- Hull-side beam of a robot's track unit; 120 a year. Low mass matters.
- Datum: crank pivot, x forward, z up, mm.
- 20 mm journals at (0, 0) and (225, -5).
- Drive flange at (-244, 30): 56 mm pilot, four M6 on a 70 mm circle, at 0° and every 90°.
- Sprocket housing at (-409, -68): 76 mm pilot. It turns 44° to tighten a chain, held by two M6 screws at radius 47; their path spans -4° to 58° from x.
- 10 mm pin ends at (±112, 40), (179, 73), (-333, -25.5), (188, -5), (-303, 32).
- M8 stop screws at (73, 28), (61, -1), up to 5 kN each.
- Sprocket housing load: 2.4 kN upward in a hard landing. Around it the track leaves a radius of 68 mm.
- Mud, water.

All these interfaces lie in one plane, so the beam is a flat plate. It is laser cut from 6061-T6, at about a third of steel's weight. The laser only roughs the seats: pilots, journals and pin holes are bored in one set-up, because shafts and pivots must line up with a second beam and the hull.

The stop screws set the local stress. At 5 kN on an 8 mm screw in 7.94 mm plate the mean bearing stress is 79 MPa, well below the alloy's yield of about 275 MPa.

A leg 104 mm wide runs down to the sprocket. It leaves at least 10 mm of metal between the 76 mm pilot and its outer edge, and stays inside the track. One curved slot, 6.6 mm wide and 5.7 mm from the pilot, serves both clamp screws, so the housing can turn without being taken out. Three straight slots and a three-cornered window pierce the plate between the seats.

The model, in CadQuery:

```python
"""Inner beam, drawn flat: x forward, y up (the brief's z). The crank pivot, the brief's datum, is at (-50, 165) here."""

from math import asin, atan2, cos, degrees, hypot, pi, radians, sin
import cadquery as cq

BEAM = 7.94
CLEAR = {3: 3.4, 4: 4.5, 5: 5.5, 6: 6.6, 8: 9, 10: 11, 12: 13}
TRACK_PITCH = 60
TREAD, BELT, CORD = 10, 12, 4
RUN_Z = TREAD + BELT
SPROCKET_TEETH = 8
SPROCKET_R = SPROCKET_TEETH * TRACK_PITCH / (2 * pi) - CORD
CHAIN_PITCH = 15.875
CHAIN_SPAN = 12
CHAIN_C = CHAIN_SPAN * CHAIN_PITCH
DRIVE = (-294, 195)
CASE_ANGLE = degrees(asin((DRIVE[1] - RUN_Z - SPROCKET_R) / CHAIN_C))
SPROCKET = (DRIVE[0] - CHAIN_C * cos(radians(CASE_ANGLE)), RUN_Z + SPROCKET_R)
MAIN_PIVOT = (-50, 165)
NOSE_PIVOT = (175, 160)
PIVOT_D = 20
SPIGOT_D = 10
CRANK_EYE = (-70, 81)
CRANK_FOOT = (-116, -75)
CRANK_ELBOW, CRANK_KNEE = (CRANK_EYE[0] + 2, CRANK_EYE[1] - 26), (CRANK_FOOT[0] + 4, CRANK_FOOT[1] - 8)
CRANK_ARM, CRANK_RANGE, STOP_R, STOP_HEAD = 30, (-2, 15), (78, 61), 13
BEAM_EYE = (129, 238)
NOSE_STOP = (-37, 0)
CHAIN_TAKE_UP = 1.5
CASE_L = CHAIN_C + CHAIN_TAKE_UP
CASE_R = 52
CASE_TIE = CASE_L / 2 - 9
CASE = cq.Location((SPROCKET[0], SPROCKET[1], 0), (0, 0, 1), CASE_ANGLE) * cq.Location((-CHAIN_TAKE_UP, 0, 0))


def on_case(x, y):
    """A point of the leg to the sprocket, in the beam's frame."""
    return (CASE * cq.Location((x, y, 0))).toTuple()[0][:2]


CARRIER = on_case(143, 32.5)
ECCENTRIC, THROW, THROW_RANGE = 4, CASE_ANGLE - 72, (-40, 4)  # where the throw points with a new chain, and how far it turns
CLAMP_R, CLAMP_ANGLES = 47, (76, 94)  # from the throw, so that the screws stay between the chain's strands
SPROCKET_SEAT = (SPROCKET[0] - ECCENTRIC * cos(radians(THROW)), SPROCKET[1] - ECCENTRIC * sin(radians(THROW)))
TIES = [(MAIN_PIVOT[0] + a * 112, MAIN_PIVOT[1] + 40) for a in (-1, 1)] + [BEAM_EYE, on_case(CASE_TIE, 0)]
PILOT_D = 56
BOLT_CIRCLE = 70
ECCENTRIC_PILOT = 76


def polar(r, angle, about=(0, 0)):
    return (about[0] + r * cos(radians(angle)), about[1] + r * sin(radians(angle)))


def ring_of(circle, count, start=0, about=(0, 0)):
    """Points evenly spaced on a bolt circle."""
    return [polar(circle / 2, start + 360 * k / count, about) for k in range(count)]


def outline(*corners):
    """A plate with a closed outline; a corner is (x, y), or (x, y, radius)."""
    plate = cq.Workplane("XY").polyline([c[:2] for c in corners]).close().extrude(BEAM)
    for x, y, radius in (c for c in corners if len(c) > 2):
        plate = plate.edges("|Z").edges(cq.selectors.NearestToPointSelector((x, y, BEAM / 2))).fillet(radius)
    return plate


def slot(a, b, width):
    dx, dy = b[0] - a[0], b[1] - a[1]
    return (
        cq.Workplane("XY")
        .center((a[0] + b[0]) / 2, (a[1] + b[1]) / 2)
        .slot2D(hypot(dx, dy) + width, width, degrees(atan2(dy, dx)))
        .extrude(BEAM)
    )


def arc_slot(radius, start, end, width, about):
    middle, r = (start + end) / 2, width / 2
    return (
        cq.Workplane("XY")
        .moveTo(*polar(radius + r, start, about))
        .threePointArc(polar(radius + r, middle, about), polar(radius + r, end, about))
        .threePointArc(polar(r, end + 90, polar(radius, end, about)), polar(radius - r, end, about))
        .threePointArc(polar(radius - r, middle, about), polar(radius - r, start, about))
        .threePointArc(polar(r, start - 90, polar(radius, start, about)), polar(radius + r, start, about))
        .close()
        .extrude(BEAM)
    )


def discs(points, d):
    return cq.Workplane("XY").pushPoints(points).circle(d / 2).extrude(BEAM)


CRANK_STOPS = [polar(r, degrees(atan2(arm[1], arm[0]) + way * asin((CRANK_ARM + STOP_HEAD) / 2 / r)) - end)
               for r, arm, end, way in zip(STOP_R, (CRANK_ELBOW, CRANK_KNEE), CRANK_RANGE, (1, -1))]
STOP_PIN = (NOSE_PIVOT[0] + NOSE_STOP[0], NOSE_PIVOT[1] + NOSE_STOP[1])

# Places by diameter
BEAM_HOLES = {
    ECCENTRIC_PILOT: [SPROCKET_SEAT],
    SPIGOT_D: [*TIES, STOP_PIN, CARRIER],
    8.1: [(MAIN_PIVOT[0] - a, MAIN_PIVOT[1] + b) for a, b in CRANK_STOPS],
    PILOT_D: [DRIVE],
    PIVOT_D: [MAIN_PIVOT, NOSE_PIVOT],
    CLEAR[6]: ring_of(BOLT_CIRCLE, 4, 0, DRIVE),
}

BEAM_WINDOW = (126, 222)

x, z = MAIN_PIVOT
part = (
    outline((-272, 233), (x, z + 31, 60), (x + 112, z + 58, 16), (102, 213, 6), polar(14, 140, BEAM_EYE), polar(14, 0, BEAM_EYE),
            (146, 203, 10), polar(33, 70, NOSE_PIVOT), polar(33, -90, NOSE_PIVOT), (139, 136), (141, 128, 2), (128, 128, 2), (127, 141),
            (x + 110, z - 8, 40), (x, z - 24, 80), (-272, 168))
    .union(slot(on_case(0, 0), on_case(CASE_L, 0), 2 * CASE_R))
    .union(discs([BEAM_EYE], 28))
    .union(discs([NOSE_PIVOT], 66))
)

for a, b, width in [((-205, 194), (-147, 183), 17), ((-117, 179), (-94, 175), 12), ((83, 186), (118, 176), 17)]:
    part = part.cut(slot(a, b, width))

clamp_start, clamp_end = [THROW + a + b for a, b in zip(CLAMP_ANGLES, THROW_RANGE)]
part = part.cut(arc_slot(CLAMP_R, clamp_start, clamp_end, CLEAR[6], SPROCKET_SEAT))
part = part.cut(outline(*[(BEAM_WINDOW[0] + a, BEAM_WINDOW[1] + b, 3) for a, b in ((-16, -15), (6, -20), (2, 8))]))

for d, spots in BEAM_HOLES.items():
    part = part.cut(discs(spots, d))

result = part
```
